Background: a robot's bumper may shift in two directions but must not slew. This part lies above the base plate and the bumper's carrier. It moves sideways on the base, and the carrier moves fore and aft under it.

Requirements, from the body's middle, y rearward:
- Bearings, 19 mm across: fixed to the base at (±116, -44), 7 mm of sideways travel each way; on the carrier at (62, ±128), 8 mm fore and aft.
- Springs, 11 mm across and 32 long: at (±150, 0) along y, and (0, 118) along x.
- Each spring lies between two seats 3.3 mm apart, joined by 10 mm pegs 32 mm either side of its middle. The pegs end the travel.
- Four switches, two M2 screws 9.5 apart: middles (-123.6, -12.6), (123.6, 12.6), (±12.6, 144.4), adjustable by 1.5 mm.
- Outer radius below 170.
- Five columns, 7 mm hexagons, rise from the base through this part's level at (±93, ±91) and (0, -112); it must clear them over its whole travel.
- Off-centre kick: 250 N rearward, with 51 N m.
- 60 a year.

All the guiding is done by slot edges, so the part is one laser-cut plate with no bends. It is 3 mm thick, which leaves 0.3 mm between the seats.

Bearing slots are 19.3 mm wide. The two on the base run sideways and the two on the carrier fore and aft, so each pair is free in one direction and both resist slewing. The kick loads one base bearing with 51,000 / 232 + 125 = 345 N, a contact pressure of about 475 N/mm² on a 3 mm edge. Soft 5052 starts to yield near 320, 6061-T6 near 450, so the harder sheet is used; the hardest kick may still mark it.

Each spring sits in a 32 x 11.3 mm window, which presses on whichever end the movement demands. The peg slots are 26 mm long for fore-and-aft travel and 24 mm for sideways, so their ends are the stops.

The switch holes are short slots, which give the 1.5 mm of setting.

CAD program (CadQuery, mm):

```python
"""Cross slide. The origin is on the floor under the body's middle; y runs rearward and z up."""

import math
import cadquery as cq

BASE_TOP = 112
TRAVEL, SIDE_TRAVEL = 8, 7  # each way: fore and aft, and sideways
CARRIER_T = 3
CARRIER_OUT = 168
GLIDE_H = 7
CARRIER_Z = BASE_TOP + GLIDE_H
CARRIER_TOP = CARRIER_Z + CARRIER_T
SLIDE_T, SLIDE_IN, SLIDE_PLAY, SLIDE_RIM = 3, 153, 0.3, 8
ROLLER_D = 19
BASE_ROLLERS, CARRIER_ROLLERS = [(-116, -44), (116, -44)], [(62, -128), (62, 128)]  # they keep the bumper from slewing into the tyres
SPRING_D = 11
SPRING_L = 32
CAGE_X, CAGE_Y = 150, 118  # two pairs of seats on the carrier, one on the base plate
SEAT_W = 24
SEAT_T = 6
PEG_D, PEG_X, PEG_H = 10, 32, (SLIDE_T + SLIDE_PLAY) / 2  # the pegs meet in slots of the slide, and end its travel
SPRING_Z = CARRIER_TOP + SEAT_T + PEG_H
SLIDE_Z = SPRING_Z - SLIDE_T / 2
CAM_RISE = 1.6
CAM_REST = 6
SWITCH_PRESET = 3
SWITCH_SET = 1.5
SWITCH_SLOT = 2.3
SWITCH_PAD = (60, 38)


def both(*points):
    """Each point, and its mirror image on the left."""
    return [(side * p[0], *p[1:]) for p in points for side in (-1, 1)]


CAGES = [
    cq.Plane((-CAGE_X, 0, SLIDE_Z), (0, -1, 0), (0, 0, 1)),
    cq.Plane((CAGE_X, 0, SLIDE_Z), (0, 1, 0), (0, 0, 1)),
    cq.Plane((0, CAGE_Y, SLIDE_Z), (1, 0, 0), (0, 0, 1)),
]  # x runs along the spring, y toward the switches
PEGS = both((PEG_X, 0))
SUB_MICROSWITCH_LEVER_HX = -8.6  # lever's hinge along x
SUB_MICROSWITCH_LEVER_HY = 7.6  # lever's hinge above the mounting holes
SUB_MICROSWITCH_LEVER_REACH = 16  # lever's length from its hinge
SUB_MICROSWITCH_LEVER_LIFT = 12.5  # lever's slope at rest
SUB_MICROSWITCH_LEVER_ROLLER = 4.8  # roller diameter, 0 for a plain lever
SUB_MICROSWITCH_LEVER_RISE = 3.4  # roller's axis above the lever
SUB_MICROSWITCH_LEVER_PITCH = 9.5  # between the mounting holes


def tongue(place, width, reach):
    """A lug that stands in from a ring: x runs outward, and its round end lies so far inside the origin."""
    return cq.Workplane(place).center(CARRIER_OUT / 2 - reach, 0).slot2D(CARRIER_OUT, width).extrude(SLIDE_T)


LEVER_SLOPE = math.radians(SUB_MICROSWITCH_LEVER_LIFT - SWITCH_PRESET)
LEVER_ROLLER = (
    SUB_MICROSWITCH_LEVER_HX + SUB_MICROSWITCH_LEVER_REACH * math.cos(LEVER_SLOPE) - SUB_MICROSWITCH_LEVER_RISE * math.sin(LEVER_SLOPE),
    SUB_MICROSWITCH_LEVER_HY + SUB_MICROSWITCH_LEVER_REACH * math.sin(LEVER_SLOPE) + SUB_MICROSWITCH_LEVER_RISE * math.cos(LEVER_SLOPE),
)
SWITCH_X = CAM_REST + LEVER_ROLLER[0]
SWITCH_Y = SEAT_W / 2 - CAM_RISE + SUB_MICROSWITCH_LEVER_ROLLER / 2 + LEVER_ROLLER[1]
STRAP_HOLES = both((SUB_MICROSWITCH_LEVER_PITCH / 2, 0))

rollers = [
    *[(cq.Plane((x, y, SLIDE_Z), (math.copysign(1, x), 0, 0), (0, 0, 1)), SIDE_TRAVEL) for x, y in BASE_ROLLERS],
    *[(cq.Plane((x, y, SLIDE_Z), (0, math.copysign(1, y), 0), (0, 0, 1)), TRAVEL) for x, y in CARRIER_ROLLERS],
]  # x runs outward

floor = cq.Workplane("XY", origin=(0, 0, SLIDE_Z))
slide = floor.circle(CARRIER_OUT).circle(SLIDE_IN).extrude(SLIDE_T)
for cage in CAGES:
    seat = cq.Workplane(cage).rect(2 * (PEG_X + PEG_D + TRAVEL), SEAT_W).extrude(SLIDE_T).edges("|Z").fillet(SLIDE_T)
    pad = cq.Workplane(cage).center(0, SWITCH_PAD[1] / 2).rect(*SWITCH_PAD).extrude(SLIDE_T).edges("|Z").fillet(SLIDE_T)
    slide = slide.union(seat).union(pad)
for place, travel in rollers:
    slide = slide.union(tongue(place, ROLLER_D + 2 * SLIDE_RIM, ROLLER_D / 2 + travel + SLIDE_RIM))
slide = slide.intersect(cq.Workplane("XY", origin=(0, 0, SLIDE_Z)).circle(CARRIER_OUT).extrude(SLIDE_T))

for place, travel in rollers:
    width = ROLLER_D + SLIDE_PLAY
    slide = slide.cut(cq.Workplane(place).slot2D(2 * travel + 1 + width, width).extrude(SLIDE_T))
for cage, travel, sides in zip(CAGES, (TRAVEL, TRAVEL, SIDE_TRAVEL), ((1,), (1,), (1, -1))):
    slide = slide.cut(cq.Workplane(cage).rect(SPRING_L, SPRING_D + SLIDE_PLAY).extrude(SLIDE_T))
    slide = slide.cut(cq.Workplane(cage).pushPoints(PEGS).slot2D(PEG_D + 2 * travel, PEG_D + 3 * SLIDE_PLAY).extrude(SLIDE_T))
    for side in sides:
        slide = slide.cut(
            cq.Workplane(cage)
            .center(side * SWITCH_X, SWITCH_Y)
            .pushPoints(STRAP_HOLES)
            .slot2D(2 * SWITCH_SET + SWITCH_SLOT, SWITCH_SLOT, 90)
            .extrude(SLIDE_T)
        )

result = slide
```
